Between the two forks of a stacker's carriage runs a beam that joins them and hangs them on the lifting chains. Please design it, for 200 trucks a year. Heights count from the forks' top, depths forward from the plane of the beam's rear face.

- At each end it meets a fork's upright rib; the ribs' facing sides are 352.7 mm apart.
- Two chains, 70 mm to each side of the middle, pull up with 6.7 kN each on lugs that stand 40 mm behind the plane.
- If the whole load lands on one fork, 3.3 kN m of torque crosses the beam.
- A camera guide, 72 mm wide, lies on the rear face from -15 to +85 mm. Its M6 screws are 28 mm to each side, at +5 and +65 mm.
- Two sensors, M12 x 1 and 70 mm long, look forward at +25 mm, 140 mm to each side.

The room runs from -20 to +210 mm in height; with the forks lowered, the camera is pushed up to -22 mm under the beam. The pallet stops 115 mm ahead.

Torque is the main load, so the section should be closed. I take a box section in S355, 80 mm deep, 140 mm high, with 8 mm walls, sawn to 352.7 mm so that it just fits between the ribs and can be welded to them all round.

Under 3.3 kN m the shear is T / (2 A t) = 3,300,000 / (2 x 72 x 132 x 8) = 22 MPa. An open channel of the same size would twist far more, and the forks' tips would part in height.

The wall does a second job. At 8 mm it takes the M6 threads of the camera guide and the M12 x 1 threads of the sensors directly, so no nuts are needed inside a closed box. The sensors screw in from behind and lie mostly inside the beam, where pallets can't reach them. They look out through 14 mm holes in the front wall. All threads are in the rear wall, and the front has only these two windows.

The model, in build123d:

```python
"""Heel beam. Box section along z, between the forks' ribs; x runs forward and y up.
The origin is the beam's middle, 55 above the forks' top and 40 ahead of the rear face."""

from build123d import *

T6 = 6.35
T19 = 19.05
SIDES = (-1, 1)
LEG_Y = 250
FORK_W = 180
FORK_R = 10
HEEL_DEEP = 80
HEEL_Z = -15
HEEL_H = 140
HEEL_WALL = 8
HEEL_R = 12
HEEL_MID = HEEL_Z + HEEL_H / 2
RIB_IN = FORK_W / 2 - T6 - FORK_R - T19
HEEL_HALF = LEG_Y - RIB_IN - T19
GUIDE_Z = -15
GUIDE_SCREWS = [(y, GUIDE_Z + z) for y in (-28, 28) for z in (20, 80)]
PALLET_Y = 140
PALLET_Z = 25
PALLET_WINDOW = 14
DOWN = (Align.CENTER, Align.CENTER, Align.MAX)


def holes(points, d, plane=Plane.XY, depth=None):
    """Through holes square to a plane, or blind ones of that depth under it."""
    with Locations(*[plane.location * Pos(*p) for p in points]):
        if depth:
            Cylinder(d / 2, depth, align=DOWN, mode=Mode.SUBTRACT)
        else:
            Hole(d / 2)


PALLET_HOLES = [(PALLET_Z - HEEL_MID, s * PALLET_Y) for s in SIDES]


def box_section(width, height, wall, r):
    with BuildSketch() as section:
        RectangleRounded(width, height, r)
        RectangleRounded(width - 2 * wall, height - 2 * wall, r - wall, mode=Mode.SUBTRACT)
    return section.sketch


rear = Plane.YZ.offset(HEEL_WALL - HEEL_DEEP / 2)
with BuildPart() as beam:
    extrude(box_section(HEEL_DEEP, HEEL_H, HEEL_WALL, HEEL_R), HEEL_HALF, both=True)
    holes([(z - HEEL_MID, y) for y, z in GUIDE_SCREWS], 6, rear, HEEL_WALL)
    holes(PALLET_HOLES, 12, rear, HEEL_WALL)
    holes(PALLET_HOLES, PALLET_WINDOW, Plane.YZ.offset(HEEL_DEEP / 2), HEEL_WALL)

result = beam.part
```
